Four equal members run across the welded steel frame of a 110 kg outdoor robot, two at each axle. They carry the wheel units out to the sides. Sizes are from the robot's middle.

- Uprights, 25.4 mm square, are welded under the member at 105 mm on each side.
- Each wheel unit stands on steel pads welded on top, from 134 to 246 mm out.
- The side covers' inner faces are 267 mm out; at the two outermost members they curve in to 255 mm.
- On the two outermost members an electronics tray is screwed to the outer side with two M5 screws, 60 mm left and right of the middle. Only the outside can be reached.
- Load at each end: 135 N upward at 216 mm, and a moment of 30 N m from a skidding tyre. Allow three times that for shocks.
- Wet, with road salt.
- Volume: 240 a year.

The ends are short cantilevers beyond the uprights. From the wheel to the upright's face is 98 mm, so the bending moment is 135 N x 0.098 m + 30 = 43 N m.

Square steel tube, 25.4 x 1.5 mm in S235, has a section modulus of about 1,025 mm³ with its rounded corners: 42 MPa, and 126 MPa with shocks, against a yield of 235. It matches the uprights, so the welds join equal faces, and the flat top takes the pads.

Each is sawn to 500 mm. That runs 4 mm past the pads for the weld and stays 5 mm inside the covers where they curve in. Two 7 mm holes in one wall, 60 mm from the middle, take flush M5 rivet nuts, which are set from outside and need no access within the tube. All four members get the holes, so there is one part to cut and stock. Coating follows welding, but hardly reaches inside. Left bare within, the open tube would let salt water rust its 1.5 mm wall from the inside, so cavity wax is sprayed in after coating, from each end with a lance that reaches past the middle. The ends stay open, so that the tube can dry.

The model, in CadQuery:

```python
"""Cross tube. Its length, which runs across the robot, lies along z from the middle; +x is its outer side, away from the robot's middle."""

import cadquery as cq

TUBE, TUBE_WALL = 25.4, 1.5
TUBE_R = 2.5
CROSS_L = 500
TRAY_SCREW_X = (-60, 60)


def tube(length, width=TUBE, high=TUBE):
    """Box section along z, about its middle."""
    outer = cq.Workplane("XY").box(width, high, length).edges("|Z").fillet(TUBE_R)
    inner = (
        cq.Workplane("XY")
        .box(width - 2 * TUBE_WALL, high - 2 * TUBE_WALL, length)
        .edges("|Z")
        .fillet(TUBE_R - TUBE_WALL)
    )
    return outer.cut(inner)


def wall_holes(levels, d):
    """Through the +x wall of a frame tube."""
    return cq.Workplane("YZ").pushPoints([(0, z) for z in levels]).circle(d / 2).extrude(TUBE)


RIVET_NUT_D = 7


def make_cross_tube():
    """Its ends stay open: after coating, cavity wax is sprayed in through both."""
    return tube(CROSS_L).cut(wall_holes(TRAY_SCREW_X, RIVET_NUT_D))


result = make_cross_tube()
```
